When the mouth of our show creature opens, one can look in at its corners, behind the teeth. We want that gap closed on each side, 55 mm from the middle.

All points are measured from the jaw's pin, forward and up, with the jaw 5 degrees short of wide open. The edge of the upper lining runs straight from the last tooth, at (105, -6), to its rear end at (7, 34). The edge of the lower lining runs from its last tooth, at (101, -101), to (10, 24). The teeth are 9 mm thick at the root and must stay free; the last one stands 66 mm from the middle above and 51 mm below. The jaw swings 34 degrees in all, many times an hour, and the piece must neither hold it back nor get between the teeth. Both linings are soft foam. 120 a year.

A moulded bellows would need a tool and push against the jaw. A flat piece of stretch fabric, 0.6 mm thick, does the job: it folds inward as the jaw shuts and has next to no stiffness.

Its outline has four sides. Two are glued along the linings, 88 mm above and 133 mm below. They begin 7 to 11 mm behind the last teeth, so the teeth stay free. A short side of 14 mm closes the rear, near the pin, where little moves.

The front edge is the one that works hardest. It spans 88 mm here and about 96 mm with the jaw wide open, so the cloth has to stretch by nearly a tenth. This edge is cut hollow by 14 mm, which keeps loose cloth away from the teeth as it folds. The web is cut flat from sheet, and the same blank serves both sides: the program shows the left web, and on the right one the flaps are folded the other way.

Each of the two glued sides has a flap 8 mm wide along its whole length, turned outward and glued flat on the lining. Held by bare edges, 0.5 mm deep in the soft linings, the web would tear off. The flaps also start the fold inward. That matters, because with the jaw shut the lower front corner lies 30 mm ahead of the upper one, just inside the last upper teeth, and cloth that folded outward would get between them. Those teeth, 14 mm long, come down at the outer edge of the lower flap. The linings stay 16.7 mm apart there, so the tips clear the 0.6 mm flap by 2 mm.

CAD program (FreeCAD, mm):

```python
"""Mouth web."""

import math
import FreeCAD as App
import Part
from FreeCAD import Vector

CLOTH = 0.6
CHIN, GUM_RISE = (-1258, 1395), 54
LIP, LIP_RISE = (-1354, 1562), 22
MOUTH_WEB = (232, 320, 338, 205)
MOUTH_FLAP = 8  # width of the flaps that are glued on the linings


def way(degrees, length=1.0):
    return Vector(length * math.cos(math.radians(degrees)), length * math.sin(math.radians(degrees)), 0)


def bowed(points, bows):
    """A closed outline whose sides are arcs, each bowed to its left by a share of its length."""
    edges = []
    for a, b, bow in zip(points, points[1:] + points[:1], bows):
        if bow:
            middle = (a + b) * 0.5 + Vector(a.y - b.y, b.x - a.x, 0) * bow
            edges.append(Part.Arc(a, middle, b).toShape())
        else:
            edges.append(Part.makeLine(a, b))
    return Part.Face(Part.Wire(edges))


Z = Vector(0, 0, 1)


def gum(along, height=0.0):
    return Vector(*CHIN) + way(GUM_RISE, along) + way(GUM_RISE + 90, height)


def lip(along, height=0.0):
    return Vector(*LIP) + way(LIP_RISE, along) + way(LIP_RISE + 90, height)


def make_mouth_web():
    """It closes the corner of the mouth, and folds inward as the jaw shuts. Here x runs to the rear and y up, and the jaw's pin is at (-1045, 1650).
    This is the left one, with z outward; the right one's flaps are folded the other way."""
    a, b, c, d = MOUTH_WEB
    web = bowed([gum(d), gum(c), lip(b), lip(a)], [0, 0, 0, 0.16]).extrude(Z * CLOTH)
    flaps = [[gum(d), gum(c), gum(c, CLOTH), gum(d, CLOTH)], [lip(a, -CLOTH), lip(b, -CLOTH), lip(b), lip(a)]]  # each lies flat on its lining
    flaps = [Part.Face(Part.makePolygon(flap + flap[:1])).extrude(Z * MOUTH_FLAP) for flap in flaps]
    return web.multiFuse(flaps).removeSplitter()


result = make_mouth_web()
Part.show(result)
```
